Please design the rod that keeps a robot's wrist level. It joins two bought ball eyes whose centres must be 580 mm apart. Each eye has an M14 thread, available right- or left-hand, 25 mm deep. Its mouth is 57 mm from the ball's centre.

The rod sees up to 1.6 kN, pulling and pushing. The eyes are held on their pins and cannot be spun, yet the fitter must be able to trim the length with everything assembled, then lock it. Thin lock nuts are available in both hands. We need 300 a year.

Trimming with both eyes fixed means the rod itself must turn, so one end is threaded right-hand and the other left-hand. One turn changes the length by 4 mm, twice the 2 mm pitch, and a lock nut at each eye holds the setting.

I use 14 mm bright C45 bar, because M14 can then be cut straight on it with no other turning along the length. Pushing is the harder case. Over 580 mm the bar buckles at π² × 210,000 × 1,886 / 580² = 11.6 kN, seven times the load.

The rod is 506 mm long: 580 less twice 37. That puts 20 mm of thread in each eye and leaves 5 mm before it bottoms, so the length can be trimmed both ways. Both ends have 1.5 mm chamfers to start the threads.

A bar that is round all along misses one need: a spanner can neither turn it nor hold it still while the lock nuts are tightened. So the rod has two parallel flats at mid-length, 12 mm across and 15 mm long. Even if they ran the whole length, the bar would buckle only at 9.1 kN.

The model, in build123d:

```python
"""Front rod."""

from build123d import *

FOREARM_LENGTH = 580
ROD_D = 14
ROD_ENGAGED = 20
ROD_CHAMFER = 1.5
FLATS, FLATS_LENGTH = 12, 15  # across the flats, for a spanner
EYE_SHANK = 57


def disc(radius, at=(0, 0)):
    return Face(Wire.make_circle(radius, Plane((*at, 0))))


def rod_length(centres):
    return centres - 2 * (EYE_SHANK - ROD_ENGAGED)


centres = FOREARM_LENGTH

with BuildPart() as rod:
    extrude(disc(ROD_D / 2), rod_length(centres))
    chamfer(rod.edges().filter_by(GeomType.CIRCLE), ROD_CHAMFER)
    with Locations(*[(0, way * (FLATS + ROD_D) / 2, rod_length(centres) / 2) for way in (1, -1)]):
        Box(ROD_D, ROD_D, FLATS_LENGTH, mode=Mode.SUBTRACT)

result = rod.part
```
